In this servo motor the star point stays inside the winding. We need the conductor that joins six coil ends there; no lead leaves it.

It lies in a groove of a plastic ring at radius 55.8 from the motor axis, 1.2 mm wide at the floor and 5.5 mm deep. Heights are from that floor. The ends are 1.18 mm enamelled wires, running radially at height 5.5. Round the ring they come at -75°, -45°, 45°, 75°, 165° and 195°, from phases V, W, U, V, W, U. Each carries 6.5 A continuous and 21 A at peak.

Other coils' wires cross at the same height at -15°, 15°, 105° and 135°, and power leads at 60°, 90° and 120°. None may touch it. Wires are soldered from above, by hand. Stay below height 10. We need 6,000 a year.

The phase order keeps the current small. Going round from one end, the sum is V, then V + W, then zero after U, and the same again. No part of the bar carries more than one coil's current, so 1 × 3.5 mm of copper sees 21/3.5 = 6 A/mm² at peak.

A single arc from -78° to 198° replaces a bundle of twisted and sleeved wires, and puts every joint where an iron reaches it. Between joints the 3.5 mm height keeps it 2 mm under the crossing wires and leads.

Six forks, each 6 mm wide and 9 mm high, stand out of the groove. Their open slots are 1.23 mm wide, with the floor at height 5.5, so each wire, once stripped of the enamel that makes it 1.28 mm thick, drops in where it already lies and is pinched before soldering.

The blank is stamped from strip and rolled to its radius.

CAD program (FreeCAD, mm):

```python
"""Star bar. The edge on the groove's floor is z = 0, and heights above that floor run toward -z."""

import math

import FreeCAD as App
import Part
from FreeCAD import Vector

TEETH, FIRST_TOOTH = 12, 15
WIRE_D = 1.18
RING_R = 61.5
RING_DEPTH = 5.5
BAR_T = 1
BAR_H = 3.5
BAR_PITCH = 3.6
BAR_R = {name: 45 + k * BAR_PITCH for k, name in enumerate(("U", "V", "W", "star"))}
FORK_W, FORK_H = 6, 9
TAPS = {"U": (0, 7), "V": (3, 8), "W": (-1, 4), "star": (-3, -2, 1, 2, 5, 6)}  # the coils that end on each bar
LEAD_ANGLE, LEAD_D, LEAD_CORE = {"U": 60, "V": 90, "W": 120}, 3, 2  # where the power leads leave the bars


def tooth_angle(k):
    return FIRST_TOOTH + k * 360 / TEETH


def forks(name):
    """Angle, slot and depth of the slot's floor, for each fork of a bar."""
    leads = [(LEAD_ANGLE[name], LEAD_CORE + 0.1, RING_DEPTH + (LEAD_D - LEAD_CORE) / 2)] if name in LEAD_ANGLE else []
    return sorted([(tooth_angle(k), WIRE_D + 0.05, RING_DEPTH) for k in TAPS[name]] + leads)


def bar_angle(name, length):
    return math.degrees(length / BAR_R[name])


def bar_arc(name):
    """It ends with its first and its last fork."""
    half = bar_angle(name, FORK_W / 2)
    return forks(name)[0][0] - half, forks(name)[-1][0] + half


def ring_sector(radius, width, top, height, start, end):
    """A rectangle around the mean radius, down from top, revolved from start to end."""
    r1, r2 = radius - width / 2, radius + width / 2
    points = [Vector(r1, 0, top), Vector(r2, 0, top), Vector(r2, 0, top - height), Vector(r1, 0, top - height)]
    profile = Part.Face(Part.makePolygon(points + points[:1]))
    profile.rotate(Vector(0, 0, 0), Vector(0, 0, 1), start)
    return profile.revolve(Vector(0, 0, 0), Vector(0, 0, 1), end - start)


def fork_slot(angle, slot, depth):
    """A slot with a round floor, open toward -z, from the axis out through the bar."""
    r = slot / 2
    floor, spring, bottom = -depth, -depth - r, -depth - FORK_H
    a, b = Vector(0, -r, spring), Vector(0, r, spring)
    c, d = Vector(0, r, bottom), Vector(0, -r, bottom)
    wire = Part.Wire([
        Part.Arc(a, Vector(0, 0, floor), b).toShape(),
        Part.LineSegment(b, c).toShape(),
        Part.LineSegment(c, d).toShape(),
        Part.LineSegment(d, a).toShape(),
    ])
    cutter = Part.Face(wire).extrude(Vector(RING_R, 0, 0))
    return cutter.rotated(Vector(0, 0, 0), Vector(0, 0, 1), angle)


name = "star"

start, end = bar_arc(name)
fork, angles = bar_angle(name, FORK_W), [angle for angle, _, _ in forks(name)]
bar = ring_sector(BAR_R[name], BAR_T, 0, FORK_H, start, end)
for a, b in zip(angles, angles[1:]):
    bar = bar.cut(ring_sector(BAR_R[name], BAR_PITCH, -BAR_H, FORK_H, a + fork / 2, b - fork / 2))
corners = [e for e in bar.Edges if isinstance(e.Curve, Part.Line) and abs(e.CenterOfMass.z + BAR_H) < 1e-5]
bar = bar.makeFillet(BAR_T / 2, corners)
for angle, slot, depth in forks(name):
    bar = bar.cut(fork_slot(angle, slot, depth))

result = bar
Part.show(result)
```
